Two drone arms fold about one pivot, one above the other, and this part stops both of them, open and folded. Heights are from the top face of the lower of two plates.
- The plates are 2.5 mm thick. The upper one's underside is at 11.5 mm. Each has a 3.2 mm hole on the part's axis.
- A 0.5 mm shim with a 3.3 mm hole lies against each plate. A third 0.5 mm shim lies between the arms, with a 5.2 mm hole for this part.
- The arm roots fill 0.5 to 5.5 mm and 6 to 11 mm. Their stop faces come to rest 2.5 mm from the axis.
- A screw nearby clamps plates, shims and arms together, and this part must not take that force.
- Worst load: with the arms folded, a 50 N inward knock at a motor 147 mm from the pivot, met by a stop face with a lever of 8.2 mm. That is about 900 N sideways on the upper arm's level.
- Outdoor use. Yearly need: 600.

The stop faces set a 5 mm body and the plates set thin ends, so this is a small turned pin with a spigot at each end.

The body is 10 mm long and stands on the lowest shim. The room between the outer shims is 10.5 mm, filled by the two arms and the middle shim, so 0.5 mm stays free and the clamping force goes through the arms.

The spigots are 3.1 mm in diameter and 2.5 mm long. They reach 2 mm into the lower plate and 1.5 mm into the upper one, and never stand out.

The upper spigot is the weak section. It takes about 640 N at 1.75 mm from its shoulder, or 1,120 N mm. Over 2.9 mm³ that is about 385 MPa. 6061 would yield, so the bar is 7075-T6, which yields near 500 MPa. The edges are chamfered 0.3 mm to enter the holes easily, and anodising protects it outdoors.

CAD program (CadQuery, mm):

```python
"""Stop post. z = 0 is the foot of the body, 0.5 mm above the top face of the lower plate."""

import cadquery as cq

ARM_T = 5
EDGE = 0.3  # chamfer on the turned edges
M3_CLEAR = 3.2
POST_D, POST_L = 5, 2 * ARM_T  # 0.5 shorter than the room between the outer shims, so it takes none of the clamping force
SPIGOT_D, SPIGOT_L = M3_CLEAR - 0.1, 2.5

spigot = (
    cq.Workplane("XY", origin=(0, 0, -SPIGOT_L))
    .circle(SPIGOT_D / 2)
    .extrude(POST_L + 2 * SPIGOT_L)
    .faces("<Z or >Z")
    .edges()
    .chamfer(EDGE)
)

post = (
    cq.Workplane("XY")
    .circle(POST_D / 2)
    .extrude(POST_L)
    .faces("<Z or >Z")
    .edges()
    .chamfer(EDGE)
    .union(spigot)
)

result = post
```
